- Job: carries the right side of a switch of up to 65 kg on the switchboard's rail, and lifts it during installation.
- Datum: X outward from the casing's side, Y rearward from its front face, Z up from the rail.
- Rail: M10 bolts at X 17, Y 48 and 157.
- Casing, rear: M6 threads at Y 171, Z 20 and 260.
- Casing, front: two pockets at Z 96.5 and 218.5, 15.6 high, lead inward behind a face at Y 21. An earth screw, M6, comes through that face at X −13, Z 96.5.
- Keep clear: a casing pad, 3 proud, up to Y 43, Z 108 to 152; a drive's recess above it, up to Z 200, stays open in front.
- Hoist: a flat hook enters at Y 74 to 106; the casing has room behind it at Z 221 to 246.
- M6 threads for earth lead and interlock kit: Y/Z 133/153, 76/151, 133/106.
- Loads: half the weight; 150 N forward at Z 246.
- Indoors. 2000 a year.

One sheet can do all of this: 3 mm S235, laser-cut, bent and zinc plated, with no tool to pay for at 2000 a year.

The foot is bent outward and has slots of 11 × 24, long fore and aft, to take up the rail's tolerance. The pull of 150 N at 246 mm presses the foot down with 340 N at its front bolt, and the weight adds 160 N. On half the foot's width, 500 N × 15.5 mm / 112 mm³ gives 69 MPa.

Two tabs, 15 high, turn inward and hook behind the casing's face, so only the rear edge needs screws. The lower tab is tapped M6 and takes the earth screw directly. Between the tabs the front edge is cut back to Y 46, which clears the pad and opens the recess.

The lifting hole is 44 × 46 with its crown at Z 229, in front of the casing's pocket, so the hook can rise behind the sheet. Cut edges are tumbled before plating, since hands touch them during installation.

The part in FreeCAD (millimetres):

```python
"""Right side plate. Its inner face is x = 0. Two tabs hook into the front casing, the lower one tapped for the earth lead; the foot takes two M10 bolts."""

import math
import FreeCAD as App
import Part
from FreeCAD import Vector

POLE_PITCH = 115
CASE_HALF = 243
CASE_DEPTH = 180
WALLS = [k * POLE_PITCH for k in range(-2, 3)]
SIDE_T, SIDE_FRONT, SIDE_TOP, FOOT_OUT = 3, 30, 282, 271
FOOT_SLOTS, FOOT_SLOT_X, FOOT_SLOT_W, FOOT_SLOT_L = (48, 157), 260, 11, 24
SIDE_NOTCH, LIFTING_HOLE, SIDE_SLOT = 46, (68, 112, 183, 229), (117, 126, 243, 272)  # from and to in y, then in z
SIDE_TABS, SIDE_TAB_H, SIDE_TAB_Y, SIDE_TAB_L = (96.5, 218.5), 15, 21, 18
SIDE_SCREWS, SIDE_SCREW_Y = (20, 260), 171
SIDE_HOLES = [(133, 153), (76, 151), (133, 106)]  # tapped M6: earth lead and interlock kit


def profile(*corners):
    """A face with straight sides. A corner is (place, radius)."""
    runs = []
    for k, (place, radius) in enumerate(corners):
        back = (corners[k - 1][0] - place).normalize()
        on = (corners[(k + 1) % len(corners)][0] - place).normalize()
        half = back.getAngle(on) / 2
        reach = radius / math.tan(half)
        crown = place + (back + on).normalize() * (radius / math.sin(half) - radius)
        runs.append((place + back * reach, crown, place + on * reach))
    edges = []
    for (start, crown, end), following in zip(runs, runs[1:] + runs[:1]):
        if (end - start).Length > 1e-6:
            edges.append(Part.Arc(start, crown, end).toShape())
        edges.append(Part.LineSegment(end, following[0]).toShape())
    return Part.Face(Part.Wire(edges))


def opening(y0, y1, z0, z1, low_radius, high_radius):
    """A cutter through the plate, with rounded lower and upper corners."""
    face = profile(
        (Vector(-1, y0, z0), low_radius),
        (Vector(-1, y1, z0), low_radius),
        (Vector(-1, y1, z1), high_radius),
        (Vector(-1, y0, z1), high_radius),
    )
    return face.extrude(Vector(SIDE_T + 2, 0, 0))


def cross_hole(y, z, diameter):
    """A cutter for a hole along x."""
    return Part.makeCylinder(diameter / 2, SIDE_T + 2, Vector(-1, y, z), Vector(1, 0, 0))


def foot_slot(x, y):
    """A cutter for a slot along y, through the foot."""
    r = FOOT_SLOT_W / 2
    s = FOOT_SLOT_L / 2 - r
    a, b = Vector(x + r, y - s, -1), Vector(x + r, y + s, -1)
    c, d = Vector(x - r, y + s, -1), Vector(x - r, y - s, -1)
    wire = Part.Wire([
        Part.LineSegment(a, b).toShape(),
        Part.Arc(b, Vector(x, y + s + r, -1), c).toShape(),
        Part.LineSegment(c, d).toShape(),
        Part.Arc(d, Vector(x, y - s - r, -1), a).toShape(),
    ])
    return Part.Face(wire).extrude(Vector(0, 0, SIDE_T + 2))


foot = FOOT_OUT - CASE_HALF

# Plate and foot, bent from one sheet
plate = profile(
    (Vector(0, SIDE_FRONT, SIDE_TOP), 0),
    (Vector(0, SIDE_FRONT, 0), 2 * SIDE_T),
    (Vector(foot, SIDE_FRONT, 0), 0),
    (Vector(foot, SIDE_FRONT, SIDE_T), 0),
    (Vector(SIDE_T, SIDE_FRONT, SIDE_T), SIDE_T),
    (Vector(SIDE_T, SIDE_FRONT, SIDE_TOP), 0),
).extrude(Vector(0, CASE_DEPTH - SIDE_FRONT, 0))

# Corners of the foot, then of the top
for x, z, y, radius in (
    (foot, SIDE_T / 2, SIDE_FRONT, 8),
    (foot, SIDE_T / 2, CASE_DEPTH, 2),
    (SIDE_T / 2, SIDE_TOP, SIDE_FRONT, 2),
    (SIDE_T / 2, SIDE_TOP, CASE_DEPTH, 2),
):
    corner = [e for e in plate.Edges if (e.CenterOfMass - Vector(x, y, z)).Length < 0.01]
    plate = plate.makeFillet(radius, corner)

# Notch between the tabs
plate = plate.cut(opening(0, SIDE_NOTCH, SIDE_TABS[0] + SIDE_TAB_H / 2, SIDE_TABS[1] - SIDE_TAB_H / 2, 6, 6))

# Tabs
tabs = []
for z in SIDE_TABS:
    z0 = z - SIDE_TAB_H / 2
    tabs.append(profile(
        (Vector(0, SIDE_FRONT, z0), 0),
        (Vector(0, SIDE_TAB_Y + SIDE_T, z0), SIDE_T),
        (Vector(-SIDE_TAB_L, SIDE_TAB_Y + SIDE_T, z0), 0),
        (Vector(-SIDE_TAB_L, SIDE_TAB_Y, z0), 0),
        (Vector(SIDE_T, SIDE_TAB_Y, z0), 2 * SIDE_T),
        (Vector(SIDE_T, SIDE_FRONT, z0), 0),
    ).extrude(Vector(0, 0, SIDE_TAB_H)))
plate = plate.multiFuse(tabs).removeSplitter()

# Openings and holes
cutters = [opening(*LIFTING_HOLE, 2, 20), opening(*SIDE_SLOT, 1.5, 1.5)]
cutters += [cross_hole(SIDE_SCREW_Y, z, 7) for z in SIDE_SCREWS]
cutters += [cross_hole(y, z, 6) for y, z in SIDE_HOLES]
cutters.append(Part.makeCylinder(3, SIDE_T + 2, Vector(WALLS[-1] - CASE_HALF, SIDE_TAB_Y - 1, SIDE_TABS[0]), Vector(0, 1, 0)))
cutters += [foot_slot(FOOT_SLOT_X - CASE_HALF, y) for y in FOOT_SLOTS]
for cutter in cutters:
    plate = plate.cut(cutter)

result = plate
Part.show(result)
```
